Background: the first stage of a dry vacuum pump has two meshing rotors that never touch. Both are to be the same piece, 2,000 a year.

- Shafts 100 mm apart, turning opposite ways at 3,500 rpm. The rotors sit at the free ends of overhung shafts, where weight costs stiffness.
- Chamber, in ductile iron: two bores of 140.4 mm, 46 mm wide.
- Cold gaps: 0.35 mm at the tips, 0.3 mm between rotors, 0.42 mm at the two ends together.
- Seat: 39.98 mm in diameter. The key is 8 mm wide and 20 mm long with round ends, and stands 3 mm out of the shaft. It points up on one shaft and down on the other. A nut clamps the rotor endwise.
- Sweep at least 0.6 L a turn for the pair.
- Torque: up to 24 N·m when the motor starts.
- Dusty process gas; the rotor runs up to 40 K hotter than the chamber. No coating.

The gaps decide the material: a rotor in ductile iron grows at the same rate as its chamber. It is sand-cast, and the profile is milled and ground from the bore.

A tip radius of 69.85 mm leaves the 0.35 mm, and a width of 45.58 mm the 0.42 mm. Each flank is cut back 0.15 mm, which makes 0.3 mm between rotors. Three round lobes give six deliveries a turn, where two would give four larger ones. The pair sweeps about 0.65 L.

The keyway lies at 90° to one lobe. The same rotor, turned over, then meshes on the other shaft with its key pointing down. At 24 N·m the key presses with 1,200 N on about 12 x 2.7 mm, or 37 MPa.

Each lobe is hollowed by 30 mm holes from both faces, which takes 0.63 kg off the shaft's end. A 4 mm web stays in the middle, so that no gas passes through.

CAD program (FreeCAD, mm):

```python
"""Roots rotor."""

import math

import FreeCAD as App
import Part
from FreeCAD import Vector

PITCH_R = 50
TIP_R = 70
GAP = 0.15
LEAD_IN = 0.5
CHAMBER = {1: 46, 2: 32, 3: 26, 4: 24, 5: 22}  # width of each stage
ROOTS_END_PLAY = 0.42
CLAW_END_PLAY = 0.38
ROTOR_W = {n: CHAMBER[n] - (ROOTS_END_PLAY if n == 1 else CLAW_END_PLAY) for n in CHAMBER}
LOBE_HOLE_D, LOBE_HOLE_R, LOBE_WEB = 30, 46, 4  # the Roots lobes are hollowed from both faces; a web keeps the gas from passing
ROOTS_BORE = 40
KEYWAY_RISE = 3.3
SIDES = (-1, 1)


def polar(r, angle):
    return r * complex(math.cos(math.radians(angle)), math.sin(math.radians(angle)))


def xy(points):
    return [Vector(point.real, point.imag, 0) for point in points]


def spread(start, end, count):
    return [start + (end - start) * k / (count - 1) for k in range(count)]


def mating_point(point, normal):
    """The point of the other rotor that passes this one at the running gap; normal is the angle of the outward normal."""
    angle = -normal - math.degrees(math.asin(max(-1, min(1, (point * polar(1, -normal)).imag / PITCH_R))))
    return ((point + polar(GAP, normal)) * polar(1, angle) - 2 * PITCH_R) * polar(1, angle + 180)


def lead_in(d, z, way):
    """The chamfer at the mouth of a bore along z; way is the sign of z into the bore."""
    return Part.makeCone(d / 2 + LEAD_IN, d / 2 - LEAD_IN, 2 * LEAD_IN, Vector(0, 0, z), Vector(0, 0, way))


def keyed_bore(shape, d, start, end):
    shape = shape.cut(Part.makeCylinder(d / 2, end - start, Vector(0, 0, start)))
    shape = shape.cut(lead_in(d, start, 1))
    shape = shape.cut(lead_in(d, end, -1))
    keyway = Part.makeBox(PARALLEL_KEY_B, d / 2 + KEYWAY_RISE, end - start, Vector(-PARALLEL_KEY_B / 2, 0, start))
    return shape.cut(keyway)


LOBE_R = TIP_R - (TIP_R ** 2 - PITCH_R ** 2) / (2 * (TIP_R - PITCH_R * math.cos(math.pi / 6)))
LOBE_HOLES = xy(polar(LOBE_HOLE_R, a) for a in (0, 120, 240))


def roots_profile():
    """Three round lobes, which meet the pitch circle 30 degrees either side of their tips, and the roots that these generate."""
    centre = TIP_R - LOBE_R
    flank = polar(PITCH_R, 30) - centre
    span = math.degrees(math.atan2(flank.imag, flank.real))
    edges = []
    for angle in (0, 120, 240):
        lobe = xy((centre + polar(LOBE_R - GAP, a)) * polar(1, angle) for a in (-span, 0, span))
        edges.append(Part.Arc(*lobe).toShape())
        root = Part.BSplineCurve()
        root.interpolate(xy(mating_point(centre + polar(LOBE_R, a), a) * polar(1, angle + 60) for a in spread(span, -span, 25)))
        edges.append(root.toShape())
    return Part.Face(Part.Wire(edges))


PARALLEL_KEY_B = 8  # width

half = ROTOR_W[1] / 2
rotor = roots_profile().translated(Vector(0, 0, -half)).extrude(Vector(0, 0, 2 * half))
for side in SIDES:
    for place in LOBE_HOLES:
        base = place + Vector(0, 0, side * LOBE_WEB / 2)
        rotor = rotor.cut(Part.makeCylinder(LOBE_HOLE_D / 2, half - LOBE_WEB / 2, base, Vector(0, 0, side)))
rotor = keyed_bore(rotor, ROOTS_BORE, -half, half)

result = rotor.removeSplitter()
Part.show(result)
```
